A tall parcel locker door starts as an open sheet-metal pan. This part closes its back. Positions are from the middle of the pan.
- The pan is aluminium, 1.52 mm thick and 35 mm deep, and measures 633.0 x 1,011.1 mm inside its rim.
- The back must end flush with the rim and be flat, because a foam seal presses on it all round.
- An 8 mm hinge rod runs inside the pan, with its nearest surface 6.1 mm from the rim's plane.
- The latch's nose, 24 x 30 mm, enters 278 mm to the right and 0.4 mm up. It needs 2 mm of play or more.
- The door is latched only there, so a pull at a free corner must not twist it open.
- Rain on the rim; 60 a year.

Twist is the problem here, as one latch holds a door a metre tall. An open pan has a torsion constant of about 830 mm⁴. Closed into a box with a 1.52 mm back it reaches about 2 million mm⁴, so even a thin sheet does the job if it is welded round its edge.

The liner is therefore a flat aluminium 5052 sheet, 1.52 mm thick like the pan, so the two weld evenly. It measures 632.36 x 1,010.46 mm with 4 mm corner radii, which leaves a gap of 0.3 mm to the pan on every side. At exactly the pan's inside, 632.96 x 1,011.06 mm, it wouldn't go into a pan folded a few tenths tight; the weld bridges the gap. It stays 4.6 mm clear of the hinge rod.

The one opening is a 30 x 36 mm window for the latch, with 3 mm of play on every side. The sheet is laser cut and not bent, which keeps the seal's face flat. Powder coating follows welding.

The model, in CadQuery:

```python
"""Tall door liner, seen from the door's front. x runs from the pan's middle, but y from the locker's floor: the pan's middle lies at y = 508.65."""

import cadquery as cq

THIN = 1.52
SHEET = 1.9
MODULE_W = 636
LOCKER_H = {"small": 215, "medium": 340, "large": 500, "tall": 1020}
LOCKER_R = 4
DOOR_WASHER = 1.6
DOOR_PLAY = 0.8
LATCH_X = 278
LATCH_NOSE = (24, 30, 32)
LATCH_PLAY = 3
WELD_GAP = 0.3  # to the pan on every side, so that the liner drops into a pan folded tight


def clear_height(size):
    return LOCKER_H[size] - SHEET


def door_height(size):
    return clear_height(size) - 2 * DOOR_WASHER - DOOR_PLAY


size = "tall"

latch_window = (
    cq.Workplane("XY")
    .center(LATCH_X, clear_height(size) / 2)
    .rect(*[side + 2 * LATCH_PLAY for side in LATCH_NOSE[:2]])
    .extrude(THIN)
    .edges("|Z")
    .fillet(2)
)

liner = (
    cq.Workplane("XY")
    .center(0, DOOR_WASHER + door_height(size) / 2)
    .rect(MODULE_W - 2 * (THIN + WELD_GAP), door_height(size) - 2 * (THIN + WELD_GAP))
    .extrude(THIN)
    .edges("|Z")
    .fillet(LOCKER_R)
    .cut(latch_window)
)

result = liner
```
